Two halves close round a toy rotor's hub to form the grip that holds both blades, and this is the upper half, of which 600,000 are needed a year. From the hub's centre, with x along the blades and the joint at height zero, the hub is 3.6 mm across, has 1.6 mm trunnions reaching x = ±4.3 mm, on which the grip rocks 16° each way, and higher up carries crossed 1.2 mm pins reaching 2.7 mm out at 40° to x and, on one of the two rotors, a boss reaching 2.6 mm out, which must pass through as this half is lowered. The lower half has cones at x = ±6 mm, 1 mm high and 1.7 mm across at the foot, and 3 mm bosses at x = ±12.7 mm that end at height 1 mm, take a 1.4 mm screw from above and carry blade roots 1.9 mm thick, each pulling outward with about 3.5 N.

A window lets the hub through, and its size follows from what passes. At 5.4 × 5 mm it clears the crossed pins and the boss. Its walls flare by 9°, because at 16° of rock the hub's side lies 2.6 mm from the middle at the top face; a straight window would stop at 2.5 mm and touch, while the flared one has opened to 2.9 mm.

The part is moulded in ABS, 2.5 mm high in the middle, and widens to 7.7 mm beside the window. Both blades pull on those sides, but 3.5 N over some 5.7 mm² is only 0.6 MPa.

At each end a 1.2 mm fork arm starts at height 1 mm, so it rests on the boss and leaves the blade root 0.1 mm of play. A 1.5 mm hole clears the screw. Half-round grooves of 1.74 mm take the trunnions, and tapered sockets fit over the cones and centre the halves. A small bead stands above each socket.

The part in CadQuery (millimetres):

```python
"""Grip top."""

import cadquery as cq

CLEAR_D = 1.5
GRIP_TRUNNION_D = 1.6
TRUNNION_PLAY = 0.14
GRIP_TRUNNION_R = 4.3
SIDE_PLAY = 0.1
GRIP_BLOCK = (15.4, 6.2, 2.5)  # each half
GRIP_WAIST = 7.7
FORK_W, FORK_GAP, FORK_T = 5.6, 2, 1.2
PIVOT_X = 12.7
PEG_X, PEG_CONE = 6, (0.85, 0.5, 1)  # radii and height of the cones that centre the halves
GRIP_WINDOW = (5.4, 5)
GRIP_BEAD = (1.2, 0.9, 0.4)  # radii and height of the beads over those cones


def grip_window():
    """The opening in each half of a grip; it passes the hub's crossed pins, and flares so that the grip can rock."""
    outline = cq.Sketch().rect(*GRIP_WINDOW).vertices().fillet(0.8)
    return cq.Workplane("XY").placeSketch(outline).extrude(GRIP_BLOCK[2], taper=-9)


def grip_half():
    """What both halves of a grip share, drawn as the upper one."""
    length, width, height = GRIP_BLOCK
    x, y, waist = length / 2, width / 2, GRIP_WAIST / 2
    block = (
        cq.Workplane("XY")
        .polyline([(x, y), (3, waist), (-3, waist), (-x, y), (-x, -y), (-3, -waist), (3, -waist), (x, -y)])
        .close()
        .extrude(height)
        .edges("|Z")
        .fillet(0.8)
        .faces(">Z")
        .edges()
        .chamfer(0.25)
    )
    fork = (
        cq.Workplane("XY")
        .workplane(offset=FORK_GAP / 2)
        .slot2D(2 * PIVOT_X + FORK_W, FORK_W)
        .extrude(FORK_T)
    )
    trunnions = (
        cq.Workplane("YZ")
        .circle((GRIP_TRUNNION_D + TRUNNION_PLAY) / 2)
        .extrude(GRIP_TRUNNION_R + SIDE_PLAY, both=True)
    )
    return block.union(fork).cut(grip_window()).cut(trunnions)


def peg_cones(r1, r2, height, z=0):
    """A pair of upright cones at the pegs' places."""
    cone = cq.Solid.makeCone(r1, r2, height)
    return (
        cq.Workplane("XY", origin=(0, 0, z))
        .pushPoints([(PEG_X, 0), (-PEG_X, 0)])
        .eachpoint(lambda loc: cone.moved(loc), True)
    )


pivot_holes = (
    cq.Workplane("XY")
    .pushPoints([(PIVOT_X, 0), (-PIVOT_X, 0)])
    .circle(CLEAR_D / 2)
    .extrude(GRIP_BLOCK[2])
)

result = (
    grip_half()
    .cut(pivot_holes)
    .cut(peg_cones(PEG_CONE[0] + 0.03, PEG_CONE[1], PEG_CONE[2] + 0.1))
    .union(peg_cones(*GRIP_BEAD, z=GRIP_BLOCK[2]))
)
```
